An overhead vehicle lowers a wafer pod onto locating pins, up to 10 mm off centre. This guide catches one front corner of the pod and steers it inward.

- Coordinates in mm from the wafer axis: x to the rear, z up, y to the left when looking rearward. The guide stands on a flat 2 mm steel plate, z = 0.
- Seated pod: front face at x = -165, side at y = -195, corner rounded to 10 or more, seat plane at z = 9.
- The plate has 4.5 mm holes at (-106, -209), (-173, -202) and (-180, -140), reached from below. It ends at x = -202 and y = -250.
- The guide must not hold the pod off its pins.
- Worst load: the full pod, 9 kg, resting on this guide alone.
- No static charge on the pod; cleanroom, 15 to 35 °C, wiped with alcohol.
- 300 a year.

The pod can be off in two directions, so one L-shaped piece covers both faces of the corner. Its inner faces stand 2 mm clear of the pod's front and 1 mm clear of its side; the pins do the final locating.

Above an 8 mm upright foot, a 45 degree slope runs 17 mm outward. With the clearance it catches a pod 18 mm off at the side and 19 mm at the front, against the 10 asked for. Whether the pod always slides down is to be tested. The slope ends at a height of 25 mm, and a 4 mm land on top brings the width to 21.

I mill it from antistatic acetal, which slides well and drains charge. At 300 a year a mould isn't worth its cost.

Three M4 threads, 12 mm deep, open only at the underside, so no screw head meets the pod. If 88 N rests on the slope's top edge, it tips the guide about its outer edge with 88 x (25 - 4) = 1,850 N·mm. A screw 8 mm from that edge takes 231 N, about 2 MPa around its thread.

The part in build123d (millimetres):

```python
"""Near front guide. Here the wafer axis is at x = -66, y = 0: add 66 to x for the brief's coordinates."""

from build123d import *

GUIDE_H, GUIDE_W, GUIDE_LAND, GUIDE_FOOT, GUIDE_Y = 25, 21, 4, 8, 217
FRONT_GUIDE_X, FRONT_GUIDE_R, FRONT_GUIDE_ENDS = -254, 30, (-160, 128)  # 2 clear of the pod's door face
FRONT_GUIDE_SCREWS = [(-172, 209), (-239, 202), (-246, 140)]
GUIDE_THREAD = 12
UP = (0, 0, 1)
LEFT = (-1, 0, 0)
RIGHT = (1, 0, 0)
NEAR = (0, -1, 0)
FAR = (0, 1, 0)


def outline(points, plane=Plane.XY):
    with BuildSketch(plane) as sketch:
        with BuildLine():
            Polyline(*points, close=True)
        make_face()
    return sketch.sketch


side = -1

r, (end_x, end_y) = FRONT_GUIDE_R, FRONT_GUIDE_ENDS
middle = Vector(FRONT_GUIDE_X + r, GUIDE_Y - r)
section = [(r, 0), (r, GUIDE_H), (r - GUIDE_LAND, GUIDE_H), (r - GUIDE_W, GUIDE_FOOT), (r - GUIDE_W, 0)]
with BuildPart() as guide:
    extrude(outline(section, Plane(middle, FAR, RIGHT)), end_x - middle.X, dir=RIGHT)
    revolve(outline(section, Plane(middle, FAR, RIGHT)), Axis(middle, UP), 90)
    extrude(outline(section, Plane(middle, LEFT, FAR)), middle.Y - end_y, dir=NEAR)
    with Locations(*FRONT_GUIDE_SCREWS):
        Hole(4 / 2, GUIDE_THREAD)
    if side < 0:
        mirror(about=Plane.XZ, mode=Mode.REPLACE)

result = guide.part
```
